- Design the stator iron of a two-pole, three-phase induction motor that drives a router spindle at 24,000 rpm from 400 Hz.
- Rotor: 40 mm across, 90 mm long, with 22 straight bars. The air gap is to be 0.25 to 0.35 mm.
- Housing: an aluminium bore of 76 mm, within 0.01 mm either way, with a 70 mm shoulder at one end of the 90 mm seat. The stack must stay tight through a 50 K rise and pass on 1.27 N m.
- Winding: 36 turns a phase at up to 12 A. The wire is 1.2 mm² copper, drawn in from the bore, and fills 0.42 of the room inside a 0.35 mm film liner and a 0.5 mm wedge.
- Flux: about 2 mWb a pole.
- Water in the housing cools the outside.
- Yearly need: 2,000.

Eighteen slots give three for each pole and phase, with twelve conductors in each. With 22 rotor bars they share no slot harmonic below the 89th, so the slots run straight.

Twelve wires of 1.2 mm² at a fill of 0.42 need 34 mm². Each slot is 8.5 mm deep and widens from 4.3 to 7.3 mm, about 48 mm² before liner and wedge. Its sides keep the teeth parallel at about 3 mm, so the flux density stays even along them. The 2 mm mouth passes the 1.24 mm wire.

Half the pole flux returns through a yoke 8.5 mm deep: 0.001 / (0.0085 x 0.09) = 1.3 T.

I stamp the sheets from 0.35 mm M270-35A, since thin sheet limits eddy currents at 400 Hz. The tooth lips are 0.7 mm thick, twice the sheet, so they can be punched. The bore is 40.6 mm for a 0.3 mm gap. The outside is ground to 76.08 mm; aluminium outgrows it by about 0.044 mm in 50 K, so the shrink fit holds.

CAD program (FreeCAD, mm):

```python
"""Stator stack."""

import FreeCAD as App
import Part
from FreeCAD import Vector
from math import cos, radians, tan

SHRINK = 0.08
STATOR_D = 76
ROTOR_D = 40
AIR_GAP = 0.3
STACK_L = 90
SLOTS, SLOT_MOUTH, SLOT_TOP, SLOT_FLOOR, SLOT_W, SLOT_R = 18, 2, 21, 29.5, 4.3, 1.25


def slot_room(top, inset=0):
    """A stator slot between parallel teeth, from the radius top outward, less a lining."""
    side = radians(180 / SLOTS)
    floor = SLOT_FLOOR - inset
    edge = [(x, SLOT_W / 2 + (x - SLOT_TOP) * tan(side) - inset / cos(side)) for x in (floor, top)]
    points = [Vector(x, y, 0) for x, y in edge] + [Vector(x, -y, 0) for x, y in edge[::-1]]
    slot = Part.Face(Part.makePolygon(points + points[:1])).extrude(Vector(0, 0, STACK_L))
    corners = [
        e for e in slot.Edges
        if abs(e.Length - STACK_L) < 1e-6 and e.CenterOfMass.x > (top + floor) / 2
    ]
    return slot.makeFillet(SLOT_R - inset, corners)


stack = Part.makeCylinder((STATOR_D + SHRINK) / 2, STACK_L)
stack = stack.cut(Part.makeCylinder(ROTOR_D / 2 + AIR_GAP, STACK_L))

mouth = Part.makeBox(
    SLOT_MOUTH, SLOT_MOUTH, STACK_L,
    Vector(SLOT_TOP - SLOT_MOUTH / 2, -SLOT_MOUTH / 2, 0),
)
slot = slot_room(SLOT_TOP).fuse(mouth).removeSplitter()
stack = stack.cut([slot.rotated(Vector(0, 0, 0), Vector(0, 0, 1), i * 360 / SLOTS) for i in range(SLOTS)])

result = stack
Part.show(result)
```
